This part joins the front corners of a spraying drone's ladder frame and carries the battery socket and a circuit board.

- Datum: x forward from the beams' front ends, y from the centreline. The beams' outer faces are at y ±195.
- Beams, M5 from above: x −83, −55, −27; y ±180. Crossbeam, M5: x −15; y ±90, ±140. Leg bolts, M6, pass through at (−9, ±174).
- Battery socket on top, M4: (−45, ±34), (73, ±16).
- Board hung below on M3 standoffs: x 17 and 69; y 0, ±66.
- Nose cover from above, M4: (63, ±112). Nose tray from below, M4: (35, ±92).
- A battery 250 mm wide drops past at x −67. Arm cables pass down between it and the crossbeam, at y 60 to 165.
- Load: keeps the corners square; takes the push of plugging in the battery.
- Rain and spray mist. 300 a year.

Everything here fastens to one plane, so a flat plate does the job: 3 mm 5052-H32, laser cut. Its outline then costs nothing extra at 300 a year.

The plate is 386 mm wide, 2 mm inside each beam's outer face. Two arms run back along the beams to reach all three screws on each side. Between them a tongue reaches to x −61 for the socket's rear screws and stops about 6 mm short of the battery. Beside the tongue the edge steps forward to x −31, which opens the way for the arm cables. In front, a nose runs to x 79 and narrows to 250 mm to carry the board, socket and cover screws.

M3 threads are tapped straight into the plate, where 3 mm gives six turns. M4 would get only four, so those eight places are 6 mm holes for rivet nuts. The plate is anodised with the threads masked.

CAD program (OpenSCAD, mm):

```openscad
// Front deck. Here x starts 405 behind the beams' front ends, so take 405 off for the brief's x; z is up from the plate's underside, which lies on the beams.

$fn = 96;
eps = 0.01;

// Hole diameters
CLEAR_5 = 5.5;
CLEAR_6 = 6.6;
TAP_3 = 3;
FLUSH_NUT_D = 6;

BEAM_Y = 180;
BEAM_W = 30;
BEAM_END = 405;
CROSS_U = BEAM_END - BEAM_W / 2;
CROSS_SCREWS_Y = [-140, -90, 90, 140];
DECK_T = 3;
DECK_NOSE = 484;
DECK_SCREWS_U = [322, 350, 378];
DECK_PLAN = [  // left half: x, y, corner radius
    [344, 60, 4], [374, 60, 8], [374, 166, 8], [310, 166, 4],
    [310, 193, 4], [405, 193, 4], [405, 165, 4], [DECK_NOSE, 125, 10]
];
CORNER_BOLT = [396, 174];
NOSE_WELL = [468, 112];
NOSE_TRAY_WELL = [440, 92];
FRONT_BOARD_HOLE = [26, 66];
FRONT_BOARD_U = 448;
SOCKET_EARS = [[360, 34], [478, 16]];

function unit(v) = v / norm(v);

function both_y(half) = concat(
    half,
    [for (i = [len(half) - 1 : -1 : 0]) [half[i][0], -half[i][1], half[i][2]]]
);

// The arc that rounds corner p, between its neighbours a and b
function bend(a, p, b, r) =
    let (
        back = unit(a - p),
        on = unit(b - p),
        half = acos(back * on) / 2,
        centre = p + unit(back + on) * r / sin(half),
        start = p + back * r / tan(half) - centre,
        from = atan2(start[1], start[0]),
        sweep = (180 - 2 * half) * sign(cross(on, back)),
        steps = ceil($fn * abs(sweep) / 360)
    )
    [for (i = [0 : steps]) let (t = from + sweep * i / steps) centre + r * [cos(t), sin(t)]];

// An outline from corners [x, y, radius]
module outline(corners) {
    n = len(corners);
    spots = [for (c = corners) [c[0], c[1]]];
    polygon([
        for (k = [0 : n - 1])
            each bend(spots[(k + n - 1) % n], spots[k], spots[(k + 1) % n], corners[k][2])
    ]);
}

module hole(at, d) {
    translate([at[0], at[1], -eps])
        cylinder(d = d, h = DECK_T + 2 * eps);
}

module deck_holes() {
    for (u = DECK_SCREWS_U, k = [-1, 1])
        hole([u, k * BEAM_Y], CLEAR_5);
    for (y = CROSS_SCREWS_Y)
        hole([CROSS_U, y], CLEAR_5);
    for (k = [-1, 1])
        hole([CORNER_BOLT[0], k * CORNER_BOLT[1]], CLEAR_6);
}

module deck_bores() {
    for (i = [-1, 1], j = [-1, 0, 1])
        hole([FRONT_BOARD_U + i * FRONT_BOARD_HOLE[0], j * FRONT_BOARD_HOLE[1]], TAP_3);
    for (p = concat(SOCKET_EARS, [NOSE_WELL, NOSE_TRAY_WELL]), k = [-1, 1])
        hole([p[0], k * p[1]], FLUSH_NUT_D);
}

difference() {
    linear_extrude(height = DECK_T)
        outline(both_y(DECK_PLAN));
    deck_holes();
    deck_bores();
}
```
